Two solenoid air valves must be held one above the other on the floor of a controller case, their coils pointing to the rear. Each has a vertical mounting face with two M3 threads, 6 mm deep and 20 mm apart on a level line; these lines are 22.5 and 50.5 mm above the floor. The valves reach 58 mm behind that face, weigh 0.25 kg together with their fittings, and shake as they switch. The lower one leaves 12.5 mm free above the floor. M3 screws come up through the 1.5 mm floor at two points: 10.5 mm behind the mounting face and 13 mm right of the valves' centre line, and 20.5 mm behind and 13 mm left. Production is 2,000 a year, for dry indoor use.

An angle is enough here: an upright for the valves and a foot for the floor, folded once from 1.5 mm DC01 steel, turret punched and zinc plated.

The foot points backwards, into the free space under the lower valve, so it takes no floor of its own. It is 30 mm long and holds both floor screws. Nuts there would be hard to reach once the valves are on, so the foot has drawn collars tapped M3, with 2.8 mm of thread.

The upright is 60 mm high and 44 mm wide, which leaves 9.5 mm above the upper screws. Clearance holes of 3.4 mm let M3 × 6 screws reach 4.5 mm into the valves.

Weight is a small load: even with all of it at the far end, 2.5 N × 58 mm / 16.5 mm³ is 9 MPa in the upright. Shaking matters more, so the screws get thread lock.

CAD program (OpenSCAD, mm):

```openscad
/* Valve bracket. An angle with its heel on the y axis.
x points to the rear and y to the left; the foot stands on z = 0, and the valves seat on x = T. */

$fn = 96;
eps = 0.01;

T = 1.5;
BEND_R = 1.5;
M3 = 3;
M3_HOLE = 3.4;
COLLAR_H = 1.3;
AXIS_Z = 38;
OUTLET_PITCH = 28;
OUTLET_Z = [AXIS_Z + OUTLET_PITCH / 2, AXIS_Z - OUTLET_PITCH / 2]; // the valves' screw lines, from the underside of the case's floor, T below the foot
VALVE_SCREWS = 20;
BRACKET_W = 44;
BRACKET_H = 60;
BRACKET_FOOT = 30;
BRACKET_COLLARS = [[12, -13], [22, 13]];

// quarter turn about the centre of the bend, between the angles a and b
function bend(r, a, b) = [
    for (i = [0 : $fn / 4])
        let (w = a + (b - a) * i / ($fn / 4))
        [BEND_R + T + r * cos(w), BEND_R + T + r * sin(w)]
];

module angle() {
    rotate([90, 0, 0])
        linear_extrude(BRACKET_W, center = true)
            polygon(concat(
                [[BRACKET_FOOT, 0], [BRACKET_FOOT, T]],
                bend(BEND_R, 270, 180),
                [[T, BRACKET_H], [0, BRACKET_H]],
                bend(BEND_R + T, 180, 270)
            ));
}

module valve_holes() {
    for (z = OUTLET_Z, y = [-VALVE_SCREWS / 2, VALVE_SCREWS / 2])
        translate([-eps, y, z - T])
            rotate([0, 90, 0])
                cylinder(d = M3_HOLE, h = T + 2 * eps);
}

// drawn and tapped M3
module collars() {
    for (p = BRACKET_COLLARS)
        translate([p[0], p[1], T - eps])
            cylinder(d = M3 + T, h = COLLAR_H + eps);
}

module taps() {
    for (p = BRACKET_COLLARS)
        translate([p[0], p[1], -eps])
            cylinder(d = M3, h = 2 * T + eps);
}

module bracket() {
    difference() {
        union() {
            angle();
            collars();
        }
        valve_holes();
        taps();
    }
}

bracket();
```
